Each phase of a 200 V servo motor enters through one contact, from the customer's plug down to a solder post inside. One shape should serve all three phases: 60,000 a year.

Datum: the underside of the receptacle's 1 mm plastic floor, midway between the two sockets of a pole. Sizes in mm.
- Above: two sockets, centres 5.2 apart, 2.8 deep over the floor. The blades pass the floor in slots 1.12 × 0.6 and must grip there. They end at least 0.5 below the sockets' rim.
- Below: a well 1.4 deep that reaches 4.9 to either side. The next phase is 3.2 away.
- Posts: 1 across, lying parallel to the line of the sockets, beside the contact. They run from 2.0 to 4.6 behind the datum, the first 1.0 of it inside a board. Their centres lie 7.8, 8.2 and 9.1 down.
- Current: 2.8 A continuous, 10.8 A peak.

Everything this contact touches lies in one plane, so it can be a flat blank with no bend. It is stamped from 0.6 mm brass, which conducts well and solders, and gilded for the plug.

Two blades, 1.2 mm wide, stand on a 1.2 mm bar. In their 1.12 mm slots they are 0.08 mm tight. They are 3.1 mm high, which leaves them 0.7 mm under the rim, and their tips are chamfered to lead the plug on.

The tail hangs from the rear end of the bar, 0.3 mm behind the board. It is 9.9 mm long, so it passes even the lowest post, whose underside is 9.6 mm down. That lets one shape serve three posts.

The bar carries the whole current between tail and first blade: 2.8 / 0.72 = 3.9 A/mm², and 15 at the peak.

CAD program (CadQuery, mm):

```python
"""Power contact."""

import cadquery as cq

SQUARE = 60
POWER_AT = 62
POWER_PAD = (25, 18.5, 3)
POWER_TOWER = (14.5, 11.5, 4)
ROW_PITCH = 5.2
SOCKET_DEPTH = 2.8
SOCKET_FLOOR = 1
BLADE_T, BLADE_W = 0.6, 1.2
BAR_W, TAIL_W, TAIL_AT, TAIL_END = 1.2, 1.3, 65.3, 23.3  # the tails reach down to the ring board's posts
POWER_CEILING = POWER_TOWER[2] - SOCKET_DEPTH - SOCKET_FLOOR
POWER_BLADES, POWER_REACH = (-ROW_PITCH / 2, ROW_PITCH / 2), SOCKET_FLOOR + SOCKET_DEPTH - 0.7


def contact_outline(blades, reach, bar, tail, tail_w, tail_l):
    """Blades stand at y = 0 on a bar (from, to, height); the tail hangs under it."""
    return (
        cq.Sketch()
        .push([((bar[0] + bar[1]) / 2, -bar[2] / 2)])
        .rect(bar[1] - bar[0], bar[2])
        .reset()
        .push([(tail, -tail_l / 2)])
        .rect(tail_w, tail_l)
        .reset()
        .push([(x, reach / 2) for x in blades])
        .rect(BLADE_W, reach)
        .reset()
        .clean()
        .vertices(">Y")
        .chamfer(0.3)
        .reset()
    )


tail = POWER_AT - TAIL_AT - TAIL_W / 2
outline = contact_outline(
    POWER_BLADES,
    POWER_REACH,
    (tail - TAIL_W / 2, (ROW_PITCH + BLADE_W) / 2, BAR_W),
    tail,
    TAIL_W,
    SQUARE / 2 + POWER_PAD[2] + POWER_CEILING - TAIL_END,
)

result = cq.Workplane("XY").placeSketch(outline).extrude(BLADE_T)
```
